This plate closes the arm joint of a quadcopter from above and carries the controller boards. The arms are 5 mm thick and lie between it and the floor plate. Measure from the middle of the board stack, x right and y forward.

M3 x 10 screws come up through the arms at (±24.1, ±18.3) and, at (0, ±8), through the key, a 5 mm thick bar that the arms butt on. They stand 2.5 mm above the arms' upper face. They need a thread here. Longer M3 screws pass through at (±18, ±30) into standoffs that stand on the plate. Boards are held by M3 screws that come up through the floor plate on a 30.5 mm square, or on a 20 mm one.

A capacitor holder up to 13.5 mm wide at this level comes as near as y = 33.5. Each rear arm lifts with 1.5 N m. Bare solder joints sit just above, so no conductor please. 2,000 a year, used outdoors.

The screws leave only 2.5 mm for plate and thread. A thread cut in so thin a laminate would strip, so I use 2 mm phenolic sheet with steel press nuts in 4 mm holes. The nuts go in from above and their flanges bear on the upper face, so tightening pulls them home. The screw engages about 2.4 mm of steel thread.

The sheet insulates, but the nuts don't: their flanges stand 1 mm above it, and the two at (0, ±8) would lie bare under the board's solder joints. So a strip of polyimide tape, 12 mm wide and 30 mm long, covers both once their screws are tight. The screws end 0.5 mm below the flanges' tops and don't touch it. Any other nut that lies under solder must be taped too before a board goes on.

Ten nuts serve the arms, the key and the 30.5 mm square. The 20 mm square has the same 4 mm holes, left open, so nuts can be moved there for small boards. The standoff screws get plain 3.2 mm holes.

The outline covers the arm roots and no more, out to about x = ±29.5. Front and rear edges fall back to y = ±27 at the middle, over a width of 11.4 mm. Without that throat the capacitor holder would hit the plate. The two ends are alike, so the plate fits either way round.

It is routed, with inside corners of 1.1 mm and outside ones of 2 mm.

CAD program (build123d, mm):

```python
"""Middle plate."""

from build123d import *

MIDDLE_T = 2
OUTSIDE_R, INSIDE_R, PLATE_CHAMFER = 1, 1.1, 0.4
M3_CLEAR = 3.2
PRESS_NUT_HOLE = 4
STACK = 30.5
SMALL_STACK = 20
ARM_SCREW = (24.1, 18.3)
STANDOFF = (18, 30)
KEY_SCREW_Y = 8  # polyimide tape covers these two nuts, which lie under the board's solder joints
WAIST, EAR, CORNER_OUT, CORNER_IN, THROAT = (19.2, 6), (29.7, 16.6), (24.6, 34), (19.7, 35.6), (5.7, 27)
MIDDLE_HALF = [THROAT, (*CORNER_IN, 2), (*CORNER_OUT, 2), (*EAR, 2), WAIST]


def both(half):
    """A whole outline from its right half."""
    return [*half, *[(-p[0], *p[1:]) for p in reversed(half) if p[0]]]


def flipped(points):
    return [(p[0], -p[1], *p[2:]) for p in reversed(points)]


def pair(x, y):
    return [(x, y), (-x, y)]


def four(x, y, centre=0):
    return [*pair(x, centre + y), *pair(x, centre - y)]


def square(side, centre=0):
    return four(side / 2, side / 2, centre)


def outline(points, outside=0, inside=0, on=Plane.XY):
    """A polygon with rounded outside and inside corners; a third number is that corner's own radius."""
    flat = [Vector(*p[:2]) for p in points]
    ring = list(zip(flat[-1:] + flat[:-1], flat, flat[1:] + flat[:1]))
    hand = sum(a.cross(b).Z for a, b, _ in ring)
    radii = [p[2] if len(p) > 2 else outside if (b - a).cross(c - b).Z * hand > 0 else inside for p, (a, b, c) in zip(points, ring)]
    with BuildSketch() as shape:
        Polygon(*(flat if hand > 0 else flat[::-1]), align=None)
        for radius in sorted(set(radii) - {0}):
            fillet([shape.vertices().sort_by_distance(p)[0] for p, r in zip(flat, radii) if r == radius], radius)
    return on * shape.sketch


def routed(points):
    return outline(points, OUTSIDE_R, INSIDE_R)


def drill(places, diameter):
    with BuildSketch() as holes:
        with Locations(*places):
            Circle(diameter / 2)
    return holes.sketch


def key_screws():
    return [(0, KEY_SCREW_Y), (0, -KEY_SCREW_Y)]


def press_nuts():
    return [*four(*ARM_SCREW), *square(STACK), *key_screws()]


with BuildPart() as part:
    extrude(routed(both([*MIDDLE_HALF, *flipped(MIDDLE_HALF)])), MIDDLE_T)
    chamfer(part.faces().sort_by(Axis.Z)[-1].edges(), PLATE_CHAMFER)
    extrude(drill([*press_nuts(), *square(SMALL_STACK)], PRESS_NUT_HOLE), MIDDLE_T, mode=Mode.SUBTRACT)
    extrude(drill(four(*STANDOFF), M3_CLEAR), MIDDLE_T, mode=Mode.SUBTRACT)

result = part.part
```
